- Turns the spoon's socket in an eating arm's wrist, so that the bowl stays level as the arm rises.
- Datum: the socket's axis, with the bowl level.
- Socket: a steel sleeve of 9.96 mm. A 2 mm cross pin, 14 mm long, runs through it horizontally 3 mm below the axis, and must key this part too.
- Drive: a 4 mm pin on a 10 mm radius, 119° up from the level direction away from the shoulder. It reaches sideways through a fork 8 mm thick.
- Room: 4.8 mm along the axis, between the fork and a fixed ear; 16.5 mm radius.
- Moment: 0.5 N m in either sense.
- Moisture may get in when the spoon is changed.
- 250 needed each year.

Only 4.8 mm is free between fork and ear, so this is a flat lever, laser cut from 4 mm sheet with 0.4 mm to each neighbour. Stainless 304 needs no coating in a damp wrist.

The hub has an 8 mm radius around a 10 mm bore. At 3 mm below the axis its edge lies 7.4 mm out, so the 14 mm cross pin stays inside it. The pin's hole is drilled at mid-thickness and leaves 1 mm of steel on each side. At 0.5 N m the pin is sheared by 62 N where it leaves the sleeve, or 20 MPa.

The far end has a 4 mm radius around a 3.98 mm hole, into which the drive pin is pressed. That leaves 2 mm of wall outside the pin and 3 mm toward the bore.

The bore has a small chamfer on one side, to start it on the sleeve.

The part in CadQuery (millimetres):

```python
"""Spoon crank."""

import math
import cadquery as cq

PIN_FIT = 0.02  # on the reamer of a bought pin: under if it is pressed, over if it is bonded
CRANK_R, CRANK_ANGLE, CRANK_PIN_D, CRANK_T, CRANK_HUB_R = 10, 119, 4, 4, 8
SLEEVE_D = 10
SPOON_FLAT = 2
SMALL_PIN_D = 2
SMALL_HOLE_D = SMALL_PIN_D + PIN_FIT


def polar(radius, angle):
    return radius * math.cos(math.radians(angle)), radius * math.sin(math.radians(angle))


def lever(near, near_r, far, far_r, angle):
    """Two circles at near and far along the angle, joined by their tangents."""
    lean = math.degrees(math.acos((near_r - far_r) / (far - near)))
    on = lambda centre, radius, turn: tuple(a + b for a, b in zip(polar(centre, angle), polar(radius, angle + turn)))
    return (
        cq.Workplane("XY")
        .moveTo(*on(near, near_r, -lean))
        .lineTo(*on(far, far_r, -lean))
        .threePointArc(on(far, far_r, 0), on(far, far_r, lean))
        .lineTo(*on(near, near_r, lean))
        .threePointArc(on(near, near_r, 180), on(near, near_r, -lean))
        .close()
    )


SPOON_KEY = SPOON_FLAT + SMALL_PIN_D / 2

crank = (
    lever(0, CRANK_HUB_R, CRANK_R, 4, CRANK_ANGLE)
    .extrude(CRANK_T)
    .faces(">Z")
    .workplane(origin=(0, 0, CRANK_T))
    .cskHole(SLEEVE_D, SLEEVE_D + 0.6, 90)
    .moveTo(*polar(CRANK_R, CRANK_ANGLE))
    .hole(CRANK_PIN_D - PIN_FIT)
)
key_hole = (
    cq.Workplane("YZ")
    .center(-SPOON_KEY, CRANK_T / 2)
    .circle(SMALL_HOLE_D / 2)
    .extrude(SLEEVE_D, both=True)
)

result = crank.cut(key_hole)
```
